Children need to see where to speak to a toy robot, and the microphone has to sit right behind that mark. One piece does both; 200,000 a year. Heights count from the middle of the chest's window.
- Fill a round-ended window, 9.8 x 2.5 mm, in a curved chest wall 1.7 mm thick; BODY_ROWS in the program gives its outside.
- Hold a microphone in its soft sleeve: 8.0 mm across, 3.4 mm long, with a 4.8 mm opening in front. It is pushed in from inside.
- Keep clear of a moving button whose lower edge lies 3.7 mm up, behind the wall.
- Use no more than 10 mm of depth behind the wall.
- A child must not be able to pull it out from the front.

The mark is a coloured bar, 9.6 x 2.3 mm, that stands 0.3 mm proud of the chest. Behind it a cup, 10.1 mm across, bears on the inside of the wall. It is too big for the window, so the piece can't come out forwards; glue keeps it from falling inward.

The cup's bore is 7.8 mm, which squeezes the 8.0 mm sleeve, and 3.6 mm deep, so the sleeve sits wholly inside.

A cup centred on the bar would reach 5.1 mm up at the wall, where it is widest, and foul the button. I set it 1.7 mm lower, which leaves about 0.3 mm. The 1 mm sound hole stays in the middle of the bar and still opens within the sleeve's 4.8 mm mouth.

ABS moulds in colour and glues well. The mould parts round the cup's front edge, where the cup is widest, and needs no slide.

CAD program (CadQuery, mm):

```python
"""Microphone trim. The coloured slot, with a cup behind it for the microphone.

It is drawn in its place in the robot, which faces -y: z counts from the ground, and the middle of the chest's window lies at x = 0, z = 36.
"""

import math
import cadquery as cq

DRAFT = 0.6  # degrees, on walls, bosses and ribs along a mould's pull
BODY_ROWS = [  # x, bottom, top, widest height, front, back; fullness at the front below and above, at the back below and above
    (0, 7.2, 70, 29, 26.4, 51, 2.8, 1.75, 4.5, 6.5), (12, 6.8, 70, 29, 26.2, 50.5, 2.75, 1.75, 4.5, 6.5), (20, 5.9, 69, 28.5, 25.7, 48.5, 2.6, 1.75, 3.9, 6.5),
    (24, 5.2, 67, 28, 25.3, 45, 2.45, 1.75, 3.15, 5.5), (26.2, 4.7, 62, 27.6, 25, 40, 2.3, 1.8, 2.65, 4.4), (26.9, 4.5, 56, 27.4, 24.9, 35.5, 2.25, 1.9, 2.5, 3.3),
    (28.6, 4.2, 52.6, 27.2, 24.7, 28.5, 2.15, 2, 2.25, 2.35), (31.5, 3.5, 51.3, 27, 24.3, 24.8, 2.05, 2, 2.05, 2.05), (36, 2.8, 51, 27, 24, 24, 2, 2, 2, 2)]
LEAN = math.tan(math.radians(1.2))  # the skin falls away from the seam, for draft
BODY_WALL = 1.7
SLOT_Z, SLOT = 36, (9.6, 2.3)  # the microphone's inlet
MIC_Z = 34.3
MIC_Y = -22.6
BOOT_D = 7.8


def running(steps):
    """The distance covered before each step, and after the last."""
    run = [0]
    for step in steps:
        run.append(run[-1] + step)
    return run


def stretch_at(run, s):
    """The index of the step in which the distance s falls."""
    return min(sum(r <= s for r in run), len(run) - 1) - 1


def eased(rows, count):
    """Rows at even steps, on curves that pass through the given ones and never overshoot them."""
    steps = [math.hypot(b[0] - a[0], max(abs(v - u) for u, v in zip(a[1:], b[1:]))) for a, b in zip(rows, rows[1:])]
    rates = [[(v - u) / h for u, v in zip(a, b)] for a, b, h in zip(rows, rows[1:], steps)]
    slopes = [rates[0], *([2 * p * q / (p + q) if p * q > 0 else 0 for p, q in zip(a, b)] for a, b in zip(rates, rates[1:])), rates[-1]]
    run, out = running(steps), []
    for s in (i * run[-1] / (count - 1) for i in range(count)):
        k = stretch_at(run, s)
        t, h = (s - run[k]) / steps[k], steps[k]
        out.append([(1 + 2 * t) * (1 - t) ** 2 * a + t * (1 - t) ** 2 * h * p + t * t * (3 - 2 * t) * b + t * t * (t - 1) * h * q
                    for a, b, p, q in zip(rows[k], rows[k + 1], slopes[k], slopes[k + 1])])
    return out


def spaced(points, count):
    """count points at even steps along a run of points."""
    run, out = running((b - a).Length for a, b in zip(points, points[1:])), []
    for s in (run[-1] * i / (count - 1) for i in range(count)):
        k = stretch_at(run, s)
        out.append(points[k] + (points[k + 1] - points[k]) * ((s - run[k]) / (run[k + 1] - run[k])))
    return out


def polar(r, degrees):
    return r * math.cos(math.radians(degrees)), r * math.sin(math.radians(degrees))


def squircle(degrees, n):
    """A point of the unit outline that is a circle at n = 2 and grows squarer with n."""
    c, s = polar(1, degrees)
    return polar((abs(c) ** n + abs(s) ** n) ** (-1 / n), degrees)


def lofted(grid, inset):
    """The solid through the sections of grid, moved along its normals by inset; the end sections stay flat."""
    wires, last = [], len(grid) - 1
    for i, ring in enumerate(grid):
        moves, m = [], len(ring)
        for j in range(m):
            along = grid[min(i + 1, last)][j] - grid[max(i - 1, 0)][j]
            around = ring[min(j + 1, m - 1)] - ring[max(j - 1, 0)]
            moves.append(along.cross(around).normalized() * inset)
        if i in (0, last):
            mean = sum(v.x for v in moves) / m
            moves = [cq.Vector(mean, v.y, v.z) for v in moves]
        points = [p + v for p, v in zip(ring, moves)]
        curve = cq.Edge.makeSpline(points, parameters=list(range(m)))
        wires.append(cq.Wire.assembleEdges([curve, cq.Edge.makeLine(points[-1], points[0])]))
    return cq.Solid.makeLoft(wires)


def body_skin(inset=0):
    """The front of the body, or what lies inset under it. It runs on past its seam."""
    half, grid = eased(BODY_ROWS, 60), []
    for x, low, high, mid, front, _, n_low, n_high, *_ in [[-row[0], *row[1:]] for row in half[:0:-1]] + half:
        ring = []
        for a in range(-100, 101, 10):
            c, s = squircle(max(-90, min(90, a)), n_high if a > 0 else n_low)
            y = front * c - 6 * (abs(a) > 90)
            ring.append(cq.Vector(x - LEAN * y * math.sin(math.pi * x / BODY_ROWS[-1][0]), -y, mid + s * ((high - mid if a > 0 else mid - low) - LEAN * y)))
        grid.append(ring)
    grid = list(zip(*(spaced(line, 37) for line in zip(*grid))))
    return lofted(grid, -inset)


slot = (
    cq.Workplane("XZ", origin=(0, MIC_Y - 0.5, SLOT_Z))
    .slot2D(*SLOT)
    .extrude(30 + MIC_Y - 0.5, taper=DRAFT)
    .intersect(cq.Workplane(obj=body_skin(-0.3)))
)
cup = (
    cq.Workplane("XZ", origin=(0, MIC_Y + 3.6, MIC_Z))
    .circle((BOOT_D + 2.3) / 2)
    .extrude(10, taper=-DRAFT)
    .intersect(cq.Workplane(obj=body_skin(BODY_WALL + 0.03)))
)
boot = cq.Workplane("ZX", origin=(0, MIC_Y, MIC_Z)).circle(BOOT_D / 2).extrude(4, taper=-DRAFT)
sound_hole = cq.Workplane("XZ", origin=(0, MIC_Y, SLOT_Z)).circle(0.5).extrude(6)

result = slot.union(cup).cut(boot).cut(sound_hole)
```
